A drone's 16 litre spray tank needs a threaded neck to pour through.

The tank is rotationally moulded polyethylene with a 3.2 mm wall, in a mould of two halves that opens along the neck's axis. It has a flat face with an 89.4 mm hole, which is the datum.

What the neck must do:

- leave at least 75 mm clear for pouring;
- take a cap with an M100 × 6 thread, 12 mm long, that ends 21 mm below the face that presses the gasket; the cap must stop on its 3 mm sponge gasket before its thread runs out;
- leave a plain band below the thread for the cap's tether, a rubber ring 10 mm high that grips a 100 mm cylinder;
- join the tank without a leak, for good, in contact with farm chemicals.

3,000 a year.

A thread can't leave a mould that opens along its axis, so the neck is a separate piece. It must weld to polyethylene, so it is polyethylene too. At 3,000 a year I turn it from thick-walled 110 mm pipe, which needs no tool. The pipe is close to the finished bore of 85.4 mm already, and that is ample for pouring.

A spigot 89 mm across and 3 mm deep centres the neck in the tank's hole. Above it a flange, 106 mm across and 3 mm thick, lies on the tank's face and gives the spin weld its area.

The height of 44 mm is a sum. The thread takes the top 24 mm, 3 mm more than the cap's thread reaches down, so the cap reaches its gasket first. Below it about 17 mm of plain cylinder stays above the flange for the tether's ring. A 2 mm chamfer at the top helps the cap start.

The part in OpenSCAD (millimetres):

```openscad
// Filler neck.

$fn = 192;

NECK_D = 100;
NECK_H = 44;
NECK_BORE = 85.4;
NECK_FLANGE = 3;
NECK_CHAMFER = 2;
NECK_SPIGOT = 1.8;

d = NECK_D;
bore = NECK_BORE;
height = NECK_H;

r = d / 2;
spigot = bore / 2 + NECK_SPIGOT;

// The profile (radius, height) revolved about the z axis.
rotate_extrude()
    polygon([
        [bore / 2, -NECK_FLANGE],
        [spigot, -NECK_FLANGE],
        [spigot, 0],
        [r + NECK_FLANGE, 0],
        [r + NECK_FLANGE, NECK_FLANGE],
        [r, NECK_FLANGE],
        [r, height - NECK_CHAMFER],
        [r - NECK_CHAMFER, height],
        [bore / 2, height]
    ]);
```
